- Seats a mower's stop switch in its rear cover, and holds that cover down.
- Datum: switch axis, and the cover's flat top as zero height; x to the rear.
- Cover opening: x -57 to 193, 131 mm wide in front and 109 mm behind, corners 23 and 9 mm in radius. The cover is flat behind x 5 and falls about 6 mm to the opening's front edge, and 7 mm to x -64.
- Switch: 22 mm thread with a nut, seated 3.5 mm below zero. Its 40 mm button starts 2 mm above zero and moves 4 mm down.
- Below: two towers with M4 threads at x 100, y ±32, tops at -12.5 mm. Ribs at that height run forward from them to x 24.
- Load: a 200 N hand blow on the button.
- Rain must not stand round the switch.
- 400 a year.

A blow lands between the ribs, which end 24 mm behind the switch, and the cover's edge 57 mm ahead. A flat 2.5 mm plate would see about 33 MPa there, close to what ASA bears. So the piece is a tray: side walls stand up from a sunk floor and stiffen it. The floor's underside rests on ribs and towers, and two M4 screws pull it down.

A rim laps the cover by 7 mm all round and stands 2.5 mm above its flat top. Its underside follows the cover's fall in front, down to 6.8 mm below zero at x -64, and stays within 0.3 mm of it. If it fell only 4.4 mm, a gap of 2 to 2.5 mm would stay open there, and the cover wouldn't bear the rim in front. The tray's walls taper, and have 0.5 mm of play a side in the opening at the cover's flat top and 1.7 mm at its front edge.

The switch sits on a raised island, 6.5 mm above the floor, out of the wet. Four slots of 22 x 6 mm drain the floor, which ramps up at the rear. ASA stands the sun. Injection moulding gives the stepped rim, island and walls in one shot, with draft on every wall. The rim's front is up to 9 mm deep, and if solid would sink and form voids. So a groove from below leaves it a top and an outer wall of 2.5 mm, and the outer wall bears on the cover.

The part in CadQuery (millimetres):

```python
"""Stop bezel, drawn in the mower's axes: the switch's axis is at x -170, y 0, and the cover's flat top is at z 386; x runs to the rear."""

import math
import cadquery as cq

SIDES = (-1, 1)  # left, right
TOP_Z = 386
STOP_X, BEZEL_FRONT, BEZEL_REAR, BEZEL_W = -170, -234, 30, (146, 122)
BEZEL_R = (30, 16)  # corner radii, front and rear
BEZEL_LAP = 7
BEZEL_TOP, BEZEL_FLOOR, BEZEL_ISLAND, BEZEL_SCREWS = TOP_Z + 2.5, 376, 382.5, [(-70, -32), (-70, 32)]
DRAINS, DRAIN = [(x, s * 42) for x in (-206, -100) for s in SIDES], (22, 6)  # slots in the bezel's floor


def outline(inset, z):
    """The bezel's plan, a trapezoid with rounded corners, moved inward by inset."""
    lean = math.atan2((BEZEL_W[0] - BEZEL_W[1]) / 2, BEZEL_REAR - BEZEL_FRONT)
    side = math.pi / 2 - lean  # direction in which the left side faces
    front, rear = BEZEL_R
    front_x, rear_x = BEZEL_FRONT + front, BEZEL_REAR - rear
    front_y = BEZEL_W[0] / 2 - front * math.tan(lean) - front / math.cos(lean)
    rear_y = BEZEL_W[1] / 2 + rear * math.tan(lean) - rear / math.cos(lean)
    arcs = [  # centre, radius, start and end angle
        (front_x, front_y, front - inset, math.pi, side),
        (rear_x, rear_y, rear - inset, side, 0),
        (rear_x, -rear_y, rear - inset, 0, -side),
        (front_x, -front_y, front - inset, -side, -math.pi),
    ]
    plan = cq.Workplane("XY", origin=(0, 0, z))
    for k, (x, y, r, start, end) in enumerate(arcs):
        a, b, c = [(x + r * math.cos(t), y + r * math.sin(t)) for t in (start, (start + end) / 2, end)]
        plan = (plan.lineTo(*a) if k else plan.moveTo(*a)).threePointArc(b, c)
    return plan.close().val()


def stack(*levels):
    """A drafted body: the bezel's plan at several levels (inset, z)."""
    return cq.Workplane(obj=cq.Solid.makeLoft([outline(inset, z) for inset, z in levels], True))


def across(points, half):
    """A side view (x, z), drawn out along y to both sides."""
    return cq.Workplane("XZ").polyline(points).close().extrude(half, both=True)


def boss(d, height, draft, base):
    return cq.Workplane(
        obj=cq.Solid.makeCone(d / 2, d / 2 - height * math.tan(math.radians(draft)), height, cq.Vector(*base))
    )


def bezel_tray(wall):
    """The sunk part of the stop bezel: a floor that ramps up to the rear."""
    floor = BEZEL_FLOOR - 2.5 + wall
    return (
        stack((BEZEL_LAP + 3 + wall, floor), (BEZEL_LAP + 0.2 + wall, BEZEL_TOP - 1 + wall))
        .intersect(across([(-260, floor), (-50, floor), (BEZEL_REAR, floor + 10), (BEZEL_REAR, 400), (-260, 400)], 90))
        .cut(boss(62 + 2 * wall, BEZEL_ISLAND - BEZEL_FLOOR + 1, 25, (STOP_X, 0, floor - 1)))
    )


BEZEL_SEAT = [(-300, 340), (-300, 371.6), (-208, 382.2), (-184, 384.8), (-174, 385.6), (-165, TOP_Z), (100, TOP_Z), (100, 340)]  # the rim's underside, which follows the cover

openings = cq.Workplane("XY", origin=(0, 0, 370))

result = (
    stack((0, 378), (0.4, BEZEL_TOP - 1), (1.6, BEZEL_TOP))
    .cut(across(BEZEL_SEAT, 90))
    .cut(stack((2.5, 378), (2.8, TOP_Z)))  # cores the rim's deep front from below
    .union(bezel_tray(0))
    .cut(bezel_tray(2.5))
    .cut(openings.pushPoints([(STOP_X, 0)]).circle(22.3 / 2).extrude(20))
    .cut(openings.pushPoints(BEZEL_SCREWS).circle(4.5 / 2).extrude(20))
    .cut(openings.pushPoints(DRAINS).slot2D(*DRAIN).extrude(20))
)
```
